Please design the cover for the ballast pockets in the sides of a pool robot. There are two pockets, one each side, so 40,000 covers a year.

Datum is the robot's side wall, with the pocket's long axis level. Two round bosses, 7.4 mm across, stand 10.5 mm out from the wall, 100 mm apart, with cored holes for 3.5 mm thread-forming screws. Midway between them a block 80 mm long and 40 mm high, centred on the line of the bosses, sticks out of the pocket until it is flush with the boss faces. The pocket opening is 81.4 mm long and 52.5 mm high, from 29.5 mm below the line of the bosses to 23 mm above it. The cover must keep the block from sliding out or shifting along or up and down; the heavier block weighs 0.31 kg. The pocket may flood. You have 25 mm of free space outside the boss faces. Expect sun, chlorine and the odd knock.

The block stands 10.5 mm proud, so a flat plate would hold it in but not stop it shifting. I make a shallow box: a face 2.4 mm thick with a frame that reaches 10.2 mm back, ending 0.3 mm short of the wall so that the plate seats on the bosses and not on its rim.

Inside, the frame is 81.4 x 41.3 mm, which leaves the block about 0.7 mm each way. Its walls are 2 mm at the face and thin toward the rim, as both sides lean by 1 degree for the mould.

The ears are one straight slot shape, 111 x 11 mm, that runs through the face, with 3.9 mm holes 100 mm apart. The plate is symmetrical, so the same piece fits both sides and either way up. ASA stands the sun, and at 40,000 a year a simple two-part mould without slides is the cheapest way to the box.

The part in build123d (millimetres):

```python
"""Side plate. Cover of a side pocket, about the middle of its screws.

x runs along the pocket; z points away from the robot, from 0 on the boss faces, 10.5 mm outside the side wall.
"""

import math
from build123d import *

DRAFT = 1.0
PLAY = 0.3  # between moulded faces that run or slide
CLEAR = {2.9: 3.3, 3.5: 3.9, 4.2: 4.6, 3: 3.4, 4: 4.5}
TUB_X = 162.5
POCKET = (115.3, 196.7, 19.5, 72)
PLATE_X = 172
PLATE_SCREWS = [(106, 49), (206, 49)]


def spot(axis, u, v, h):
    """The point at h along an axis; u and v are the other two coordinates in their order."""
    return Vector({"x": (h, u, v), "y": (u, h, v), "z": (u, v, h)}[axis])


def rect(u0, u1, v0, v1, r=0):
    return [(u0, v0, r), (u1, v0, r), (u1, v1, r), (u0, v1, r)]


def outline(corners, h=0, axis="z", grow=0):
    """A closed wire through corners (u, v) or (u, v, radius), moved outward by grow."""
    points = [Vector(*c[:2]) for c in corners]
    turn = math.copysign(1, sum(a.cross(b).Z for a, b in zip(points, points[1:] + points[:1])))
    runs = []
    for k, here in enumerate(points):
        come, go = (here - points[k - 1]).normalized(), (points[(k + 1) % len(points)] - here).normalized()
        bend = math.atan2(come.cross(go).Z, come.dot(go))
        out = Vector(come.Y + go.Y, -come.X - go.X).normalized() * turn
        here += out * (grow / math.cos(bend / 2))
        convex = math.copysign(1, bend * turn)
        if len(corners[k]) > 2 and corners[k][2] and abs(bend) > 1e-4:
            r = max(corners[k][2] + grow * convex, 0.2)
            reach = r * math.tan(abs(bend) / 2)
            run = [here - come * reach, here - out * (convex * r * (1 / math.cos(bend / 2) - 1)), here + go * reach]
        else:
            run = [here]
        runs.append([spot(axis, p.X, p.Y, h) for p in run])
    edges = []
    for run, following in zip(runs, runs[1:] + runs[:1]):
        edges += [Edge.make_three_point_arc(*run)] if len(run) > 1 else []
        edges.append(Edge.make_line(run[-1], following[0]))
    return Wire(edges)


def slope(length, draft):
    return abs(length) * math.tan(math.radians(draft))


def slab(corners, start, end, axis="z", draft=DRAFT, grow=0):
    """An outline extruded from start to end; it narrows on the way by its draft."""
    if not draft:
        return Solid.extrude(Face(outline(corners, start, axis, grow)), spot(axis, 0, 0, end - start))
    return Solid.make_loft([outline(corners, start, axis, grow), outline(corners, end, axis, grow - slope(end - start, draft))], ruled=True)


def post(at, d, start, end, axis="z", draft=DRAFT):
    """A round pin, d across at start."""
    base = Plane(spot(axis, *at, start), z_dir=spot(axis, 0, 0, end - start))
    if not draft:
        return Solid.make_cylinder(d / 2, abs(end - start), base)
    return Solid.make_cone(d / 2, d / 2 - slope(end - start, draft), abs(end - start), base)


def holes(places, d, start, end, axis="z"):
    return [post(at, d, start, end, axis, 0) for at in places]


def cut(solids):
    add(solids, mode=Mode.SUBTRACT)


half, high = (POCKET[1] - POCKET[0]) / 2, (POCKET[3] - POCKET[2]) / 2
reach, screws = PLATE_X + 1 - TUB_X, [((y - sum(POCKET[:2]) / 2), 0) for y, _ in PLATE_SCREWS]
with BuildPart() as plate:
    add(slab(rect(-half - 2, half + 2, -high + 3.6, high - 3.6, 4), 2.4, -reach + PLAY))
    cut(slab(rect(-half, half, -high + 5.6, high - 5.6, 2), 0, -reach, draft=-DRAFT))
    with BuildSketch():
        SlotCenterToCenter(2 * screws[1][0], 11)
    extrude(amount=2.4)
    cut(holes(screws, CLEAR[3.5], -1, 3))

result = plate.part
```
